Each of the drone's eight motor pods is open underneath, with a 40 A motor controller lying in the opening. This part closes the pod, carries the controller and takes its heat away. We need 32,000 a year.

Measure from the motor's axis, with z = 0 at the controller's underside. The controller is a 54.5 mm disc with two flats 48.5 mm apart and notches of 3.8 mm radius about the axes of the pod's four inserts, fixed by M2.5 screws at (-4, ±14.5). Its heat comes out through a 0.5 mm soft pad, 44 mm across, which should be squeezed to 0.4 mm; it has an 11 mm hole for the lamp and a 6 mm hole round each screw. A lamp at its centre shines down and needs a 10 mm opening, behind a clear lens of 14.6 mm diameter and 6 mm height that you hold. The pod's lower edge is at z = 0.1, 60 mm outside and 56.5 mm inside, with M2.5 threaded inserts on a 28 mm radius at 45° and every 90°. Peak current is 22.5 A. Cooling air must be able to pass from outside, by the sink, up into the pod.

Thin fins, bosses and a lens seat in one piece, 32,000 times a year, point to die-cast aluminium. A380 fills the 1.4 mm walls, and only the screw holes are machined.

A flat table 44 mm across lies 0.4 mm under the controller. Two lands, 5.3 mm wide, rise to the board itself, so tightening the screws squeezes the pad to exactly that gap. Twelve ribs under the table stiffen it and add surface.

Around the table runs a ring with 32 upright fins, in four groups of eight between the screw bosses. Ring and pod edge are 5 mm apart, so air enters between the fins and rises past the controller's flats. The fins are 1.7 mm thick at the foot and drafted 2.5° to leave the die.

Four bosses 9 mm tall meet the pod's inserts and carry the clamping force past the fins. A collar under the table centres the lens round the 10 mm lamp hole. Its bore is 0.06 mm wider than the lens at the top and 0.46 mm at the mouth, so the lens must be glued in.

The part in CadQuery (millimetres):

```python
"""Heat sink. Closes the pod from below and carries the speed controller; cooling air enters through its ring of fins. The controller's underside, the brief's z = 0, lies here at z = -4.6."""

import math
import cadquery as cq


def sin(degrees):
    return math.sin(math.radians(degrees))


def cos(degrees):
    return math.cos(math.radians(degrees))


def polar(radius, degrees):
    return radius * cos(degrees), radius * sin(degrees)


CORE_DRAFT = 2.5
M25 = 2.5
M25_CLEAR = 2.8
POD_R = 30
POD_BOTTOM = -4.5
POD_BOSS_D = 6.4
POD_BOLTS = [polar(28, 45 + 90 * k) for k in range(4)]
SINK_BOTTOM, SINK_RIM, SINK_TOP, SINK_WALL, SINK_TABLE_R = -13.5, -9.5, -5, 1.4, 22
SINK_FINS, SINK_FIN_STEP, SINK_RIBS = 8, 8.5, 12
LENS_D = 14.6
LAMP_HOLE_D = 10
PAD_GAP = 0.4
PAD_LAND_D = 5.5
ESC_SCREWS = [(-4, -14.5), (-4, 14.5)]
ESC_Z = SINK_TOP + PAD_GAP


def outline(corners):
    """A polygon of (x, y) or (x, y, corner radius)."""
    sketch = cq.Sketch().polygon([c[:2] for c in corners + corners[:1]])
    for c in corners:
        if len(c) > 2:
            corner = cq.selectors.NearestToPointSelector((c[0], c[1], 0))
            sketch = sketch.reset().vertices(corner).fillet(c[2])
    return sketch.reset()


def cone(bottom_radius, top_radius, height, x, y, z):
    """An upright cone standing on (x, y, z)."""
    return cq.Workplane(obj=cq.Solid.makeCone(bottom_radius, top_radius, height, cq.Vector(x, y, z)))


machined = True

w, t, deep = SINK_WALL, SINK_TABLE_R, SINK_TOP - SINK_WALL

# Half a turned section, as (radius, height).
section = outline([
    (LAMP_HOLE_D / 2, SINK_TOP), (LAMP_HOLE_D / 2 + 0.1, deep),
    (LENS_D / 2 + 0.03, deep), (LENS_D / 2 + 0.23, -11),
    (LENS_D / 2 + 1.5, -11), (LENS_D / 2 + 1.7, deep),
    (t - w, deep, 0.8), (t - w + 0.6, SINK_BOTTOM),
    (POD_R, SINK_BOTTOM), (POD_R - 0.12, SINK_RIM),
    (POD_R - 4.2, SINK_RIM), (POD_R - 4.4, SINK_BOTTOM + w),
    (t + 0.5, SINK_BOTTOM + w, 0.8), (t, SINK_TOP),
])
sink = cq.Workplane("XZ").placeSketch(section).revolve(360, (0, 0, 0), (0, 1, 0))

fin = (
    cq.Workplane("XY", origin=(0, 0, SINK_RIM))
    .placeSketch(outline([(POD_R - 3.9, -0.85, 0.4), (POD_R - 0.4, -0.85, 0.4), (POD_R - 0.4, 0.85, 0.4), (POD_R - 3.9, 0.85, 0.4)]))
    .extrude(SINK_TOP - SINK_RIM, taper=CORE_DRAFT)
)
for q in range(4):
    for k in range(SINK_FINS):
        sink = sink.union(fin.rotate((0, 0, 0), (0, 0, 1), 90 * q + SINK_FIN_STEP * (k - (SINK_FINS - 1) / 2)))

rib = (
    cq.Workplane(cq.Plane(origin=(0, 0, deep), xDir=(1, 0, 0), normal=(0, 0, -1)))
    .polyline([(LENS_D / 2 + 1, -0.9), (t - 0.5, -0.9), (t - 0.5, 0.9), (LENS_D / 2 + 1, 0.9)])
    .close()
    .extrude(4.4, taper=CORE_DRAFT + 1)
)
for k in range(SINK_RIBS):
    sink = sink.union(rib.rotate((0, 0, 0), (0, 0, 1), 15 + 360 * k / SINK_RIBS))

for x, y in POD_BOLTS:
    sink = sink.union(cone(POD_BOSS_D / 2 + 0.1, POD_BOSS_D / 2 - 0.15, POD_BOTTOM - SINK_BOTTOM, x, y, SINK_BOTTOM))

# land for the gate
sink = sink.union(
    cq.Workplane("XY", origin=(POD_R - 1, 0, SINK_BOTTOM)).box(2, 4, 2.2, centered=(True, True, False))
)

for x, y in ESC_SCREWS:
    sink = sink.union(cone(2.4, 2.7, 4, x, y, deep - 4))
    sink = sink.union(cone(PAD_LAND_D / 2, PAD_LAND_D / 2 - 0.1, ESC_Z - deep, x, y, deep))

if machined:
    sink = sink.copyWorkplane(cq.Workplane("XY")).pushPoints(POD_BOLTS).hole(M25_CLEAR)
    sink = sink.copyWorkplane(cq.Workplane("XY")).pushPoints(ESC_SCREWS).hole(M25)

result = sink
```
